In an air shroud, a floor divides cool air for graphics cards from the air for memory below. The moulded floor can't reach the front, because the mould has to draw, so a separate piece must carry it forward. People also look down through this piece at the memory slots.

Measure y from the shroud's front and heights from the system board. The floor begins at y = 90, and the division should start at y = 40 or before. Ledges to fix to face downward at 36 mm, behind y = 90 and along the sides, about 105 mm apart. Seated memory reaches 33.7 mm. In the tightest of the three bays, two walls stand 113 mm apart.

Air runs at 2 to 3 m/s and up to 65 °C; V-0 is required. One design for all bays, 150,000 a year.

People must see through it, so this is clear polycarbonate sheet, which is available in V-0. From the ledges at 36 mm down to the memory there are 2.3 mm. A 1 mm sheet leaves 1.3 mm over the modules and is stiffer than a film across a span of about 105 mm.

The width of 112 mm covers the side ledges and still passes between the walls 113 mm apart, with half a millimetre each side. The length is 58 mm, placed from y = 38 to 96. That begins the division early enough and laps the floor's front edge by 6 mm for the adhesive.

It is stuck on from below. The corners have a 3 mm radius and there are no holes, so a steel-rule die cuts it in one stroke and it fits either way round.

CAD program (FreeCAD, mm):

```python
"""Splitter. Clear sheet that carries the floor on to the front, so that the memory can be seen through it.

The origin is the middle of its underside, 67 mm behind the shroud's front and 35 mm over the system board.
"""

import FreeCAD as App
import Part
from FreeCAD import Vector

SPLITTER_T = 1
SPLITTER = (112, 58)
SPLITTER_R = 3

sheet = Part.makeBox(*SPLITTER, SPLITTER_T, Vector(-SPLITTER[0] / 2, -SPLITTER[1] / 2, 0))
corners = [e for e in sheet.Edges if abs(e.tangentAt(e.FirstParameter).z) > 0.99]
result = sheet.makeFillet(SPLITTER_R, corners)

Part.show(result)
```
